- Job: joins the push rod of a ball screw actuator to a cross pin in the lever of a welding gun.
- Datum: the pin's axis; x runs along the rod toward the actuator.
- Pin: 25 mm, in two pressed bushes of 30 mm outside, each 13.5 mm long, one from each side.
- Rod: 40 mm outside and hollow, starting at x = 30.
- Spacers of 48 mm diameter fill the rest of the lever's 70 mm gap on both sides.
- With the jaw wide open the actuator's nose comes to x = 38.
- Load: 8.2 kN push in every weld, 11 kN at most. The part also stops the rod from turning against 9.7 Nm.
- The ball nut at the rod's far end has to be greased from here.
- Spatter; 150 a year.

The push goes from a cross pin into a hollow rod, so the eye is a ball on a threaded shank, turned in one piece from 42CrMo4. The ball's radius is 27 mm, which leaves 12 mm around the middle of the 30 mm bush seat. Two milled cheeks bring it to 28 mm wide, enough for two bushes and a 1 mm grease gap; at their faces the wall around the seat is down to 8.1 mm. The cheeks run to x = 25, just past the spacers' edge.

Behind them a 40 mm collar meets the rod's end squarely and takes the push, so the M30 x 1.5 thread only has to hold the two together and keep them from unscrewing under the 9.7 Nm. For that it is tightened against the collar with threadlocker. The shank is 24 mm long. The joint lies at x = 30, so 8 mm remain to the actuator's nose.

A grease nipple sits in a recess on top of the neck. From it a 4 mm way runs through the shank into the hollow rod and on to the ball nut.

The model, in FreeCAD:

```python
"""Rod eye."""

import FreeCAD as App
import Part
from FreeCAD import Vector
from math import radians, sqrt, tan

RELIEF = 2.65
PIN_BUSH_D = 30
SPACER_D = 48
EYE_R, EYE_W, EYE_NECK, EYE_SHANK, EYE_NIPPLE = 27, 28, 30, 24, (23, 0, 18)
ROD_D = 40
X, Y, Z = Vector(1, 0, 0), Vector(0, 1, 0), Vector(0, 0, 1)
CORE = {6: 5}


def holes(body, points, out, d, depth, lead=0, pointed=False):
    """Holes from points on a face that looks toward out; lead: the chamfer at the mouth; pointed: with the drill's point."""
    for point in points:
        p = Vector(point)
        body = body.cut(Part.makeCylinder(d / 2, depth, p, -out))
        if lead:
            body = body.cut(Part.makeCone(d / 2 + lead, d / 2, lead, p, -out))
        if pointed:
            body = body.cut(Part.makeCone(d / 2, 0, d / 2 * tan(radians(20)), p - out * depth, -out))
    return body.removeSplitter()


def slab(x, y, z):
    """A box between two values on each axis."""
    return Part.makeBox(abs(x[1] - x[0]), abs(y[1] - y[0]), abs(z[1] - z[0]), Vector(min(x), min(y), min(z)))


end, waist = EYE_NECK + EYE_SHANK, sqrt(EYE_R ** 2 - ROD_D ** 2 / 4)
# half section, as (radius, x)
outline = [(0, -EYE_R), (0, end), (13.8, end), (15, end - 1.2), (15, EYE_NECK + RELIEF), (13.8, EYE_NECK + RELIEF), (13.8, EYE_NECK), (ROD_D / 2, EYE_NECK), (ROD_D / 2, waist)]
points = [Vector(x, 0, r) for r, x in outline]
ball = Part.Arc(points[-1], Vector(0, 0, EYE_R), points[0]).toShape()
profile = Part.Face(Part.Wire(Part.makePolygon(points).Edges + [ball]))
eye = profile.revolve(Vector(0, 0, 0), X, 360)      # shank M30 x 1.5
for side in (-1, 1):
    eye = eye.cut(slab((-EYE_R, SPACER_D / 2 + 1), (side * EYE_W / 2, side * EYE_R), (-EYE_R, EYE_R)))
eye = holes(eye, [(0, EYE_W / 2, 0)], Y, PIN_BUSH_D, EYE_W, lead=0.5)
eye = holes(eye, [(0, -EYE_W / 2, 0)], -Y, PIN_BUSH_D, 1, lead=0.5)
# with the jaw wide open, grease goes from the nipple through the shank and along the hollow rod into the ball nut
eye = holes(eye, [Vector(EYE_NIPPLE) + Z * 8], Z, 11, 8)
eye = holes(eye, [EYE_NIPPLE], Z, 6, 7)
eye = holes(eye, [EYE_NIPPLE], Z, CORE[6], EYE_NIPPLE[2] + 3, pointed=True)
eye = holes(eye, [(end, 0, 0)], X, 4, end - EYE_NIPPLE[0])

result = eye
Part.show(result)
```
